This is a low service door on the front of a machine cabinet with moving axes behind it.

Datum: middle of the opening, seen from outside, x to the right.
- Opening 990 × 835 mm, seam to seam. Behind the door the frame has a rail along the bottom edge only; its face lies 20 mm behind the door's outer face.
- Left: a weld-on hinge, 720 mm long, centred on the height. Its moving flap lies 4 mm from the seam; its fixed leaf reaches 18 mm in from the seam, 18.15 mm behind the door's outer face.
- Right: the next door, with an equal gap.
- A 250 N holding magnet faces the door's back at x 457 to 481, some 345 mm below the middle.
- Snap-in fittings for 1.5 mm sheet: latch 42 × 110 at (417, −2.5); locks Ø20 at (417, −232.5) and (417, 277.5); socket 48 × 88 at (−236, 137.5).
- It must stop on the frame when shut.
- Yearly need: 60.

The magnet needs a steel door and the fittings need 1.5 mm sheet, so it is DC01, laser cut with all its openings, folded, welded to the hinge's flap and only then powder coated.

The face is 982 × 829 mm. That leaves 4 mm at each side, where the hinge flap lies, and 3 mm above and below.

Four flanges stiffen it. The upper and lower ones are 20 mm deep. That is the distance to the frame's rail, so the lower one is the door's stop. The side flanges are only 17 mm deep: the hinge's fixed leaf lies there, its face 18.15 mm behind the door's, and a 20 mm flange would strike it. Even 18 mm would leave a gap of only 0.15 mm, where the coat on both and the folding tolerance need about 0.4 mm, and a flange that touches the leaf so near the hinge's pin holds the door ajar. 17 mm leaves 1.15 mm.

All bends have an inside radius of 3 mm. The flanges end 4.5 mm short of the corners, so they fold without meeting and need no corner welds.

The door weighs about 10 kg.

CAD program (CadQuery, mm):

```python
"""Reactor locked door."""

import cadquery as cq

SKIRT = 130  # floor to the underside of every cabinet
HEAVY_POST = 80
SKIN = 20  # face of the doors to face of the rails
SHEET = 1.5
PANEL_BEND = 3
DOOR_DEPTH = 17  # side flanges: 1.15 clear of the hinge's fixed leaf, for coat and folding tolerance
DOOR_GAP = 4
ROW_GAP = 3
LATCH_HOLE = (42, 110)
LOCK_HOLE = 20
SOCKET_HOLE = (48, 88)
BAY_LENGTH = 2455
WAIST_SEAM = 965
REACTOR_X0 = BAY_LENGTH
REACTOR_X1 = 4595
REACTOR_LENGTH = REACTOR_X1 - REACTOR_X0
REACTOR_OPENING = REACTOR_LENGTH - 2 * HEAVY_POST


def folded(plane, across, along, depth, t):
    """A sheet with its face on z = 0 and a flange folded toward -z at each side."""
    a = across / 2
    bend = PANEL_BEND + t
    return (
        cq.Workplane(plane)
        .moveTo(a, -depth)
        .lineTo(a, -bend)
        .tangentArcPoint((a - bend, 0), relative=False)
        .lineTo(bend - a, 0)
        .tangentArcPoint((-a, -bend), relative=False)
        .lineTo(-a, -depth)
        .lineTo(t - a, -depth)
        .lineTo(t - a, -bend)
        .tangentArcPoint((bend - a, -t), relative=False)
        .lineTo(a - bend, -t)
        .tangentArcPoint((a - t, -bend), relative=False)
        .lineTo(a - t, -depth)
        .close()
        .extrude(along / 2 - bend, both=True)
    )


def tray(w, h, depth=SKIN, t=SHEET, side_depth=None):
    """A panel with its face on z = 0 and four flanges folded toward -z."""
    sides = folded("XZ", w, h, side_depth or depth, t)
    return sides.union(folded("YZ", h, w, depth, t))


def door(width, low, high, latch, latch_in, latch_z, locks, openings, t=SHEET):
    """Its lower flange stops it on the frame; those at its sides are shallower, for the hinge."""
    panel = tray(width - 2 * DOOR_GAP, high - low - 2 * ROW_GAP, SKIN, t, DOOR_DEPTH)
    edge, mid = width / 2 - latch_in, (low + high) / 2

    lock_holes = (
        cq.Workplane("XY")
        .pushPoints([(edge, z - mid) for z in locks])
        .circle(LOCK_HOLE / 2)
        .extrude(-t)
    )
    panel = panel.cut(lock_holes)

    for x, z, w, h in (*openings, (edge, latch_z, *latch)):
        opening = (
            cq.Workplane("XY")
            .center(x, z - mid)
            .rect(w, h)
            .extrude(-t)
            .edges("|Z")
            .fillet(min(2 * t, min(w, h) / 4))
        )
        panel = panel.cut(opening)
    return panel


result = door(
    width=REACTOR_OPENING / 2,
    low=SKIRT,
    high=WAIST_SEAM,
    latch=LATCH_HOLE,
    latch_in=78,
    latch_z=545,
    locks=(315, 825),
    openings=((-236, 685, *SOCKET_HOLE),),
)
```
